- 36,000 a year, for the motors of a six-rotor drone.
- The part holds the motor's two bearings and its stator, and bolts to the arm. Datum: the mounting face, on the rotor axis; z up, mm.
- Mounting: four M3 screws from below on a 16 x 19 cross, each reaching 3.8 into the part. The recess is 32.6 across.
- Bearings: 4 x 9 x 4, one from z = 0 to 4 and one from 16 to 20. Their inner rings are 5.6 across and must turn freely.
- Stator: bore 11.04, from z = 7 to 19, bonded on. Its coils reach down to z = 4.7, and their leads must get out below.
- The turning magnet ring, 30 outside, starts at z = 5.5.
- Loads: 6.8 N lift, 0.13 N m torque, and heat from the windings.

Both bearing seats must lie on one axis, and the windings' heat has to leave through this part. Turned 6061 aluminium answers both.

An 11 mm stem carries the stator, which rests on a 12.4 mm shoulder at 7 mm. The bearing seats are 8.99 mm, a light press on the 9 mm outer rings. Between them the bore narrows to 8 mm. That gives each outer ring a stop and leaves the inner rings free.

The foot is 29 mm across and 4 mm thick, threaded right through for the screws. It stays 0.7 mm below the coils and 1.5 mm below the magnet ring. Four round notches turn it into a cross, which lets the leads out and saves weight. Each arm of the cross is still 7.8 mm wide at its narrowest, against a 3 mm thread.

Notches and threads are milled after turning.

CAD program (build123d, mm):

```python
"""Motor base. A cross-shaped foot, and the stem that holds both bearings and carries the stator.."""

from build123d import *

FOOT_D, FOOT_T, FOOT_HOLES = 29, 4, [(8, 0), (-8, 0), (0, 9.5), (0, -9.5)]  # M3 on the 16 x 19 cross
STEM_D, STEM_SEAT_D, STEM_BORE, STEM_TOP = 11, 12.4, 8, 20
BEARING_W = 4
BEARING_Z = (0, 16)
BEARING_SEAT_D = 8.99
STATOR_Z = (7, 19)
FOOT_NOTCH_R, FOOT_NOTCH_D = 12.6, 10
BOTTOM = (Align.CENTER, Align.CENTER, Align.MIN)


def outline(points, radius=0):
    """A closed outline with rounded corners."""
    turn = sum(a[0] * b[1] - a[1] * b[0] for a, b in zip(points, [*points[1:], points[0]]))
    with BuildSketch() as sketch:
        Polygon(*(points if turn > 0 else points[::-1]), align=None)
        if radius:
            fillet(sketch.vertices(), radius)
    return sketch.sketch


def turned(points):
    """A profile of (radius, z) revolved about z."""
    with BuildPart() as part:
        with BuildSketch(Plane.XZ):
            add(outline(points))
        revolve(axis=Axis.Z)
    return part.part


BASE_OUTSIDE = [(FOOT_D / 2 - 0.3, 0), (FOOT_D / 2, 0.3), (FOOT_D / 2, FOOT_T), (STEM_SEAT_D / 2, FOOT_T), (STEM_SEAT_D / 2, STATOR_Z[0]), (STEM_D / 2, STATOR_Z[0]), (STEM_D / 2, STEM_TOP - 0.3), (STEM_D / 2 - 0.3, STEM_TOP)]
BASE_INSIDE = [(BEARING_SEAT_D / 2 + 0.3, STEM_TOP), (BEARING_SEAT_D / 2, STEM_TOP - 0.3), (BEARING_SEAT_D / 2, BEARING_Z[1]), (STEM_BORE / 2, BEARING_Z[1]),
               (STEM_BORE / 2, BEARING_W), (BEARING_SEAT_D / 2, BEARING_W), (BEARING_SEAT_D / 2, 0.3), (BEARING_SEAT_D / 2 + 0.3, 0)]

with BuildPart() as base:
    add(turned(BASE_OUTSIDE + BASE_INSIDE))
    with PolarLocations(FOOT_NOTCH_R, 4, 45):
        Cylinder(FOOT_NOTCH_D / 2, FOOT_T, align=BOTTOM, mode=Mode.SUBTRACT)
    with Locations(*FOOT_HOLES):
        Cylinder(1.5, FOOT_T, align=BOTTOM, mode=Mode.SUBTRACT)

result = base.part
```
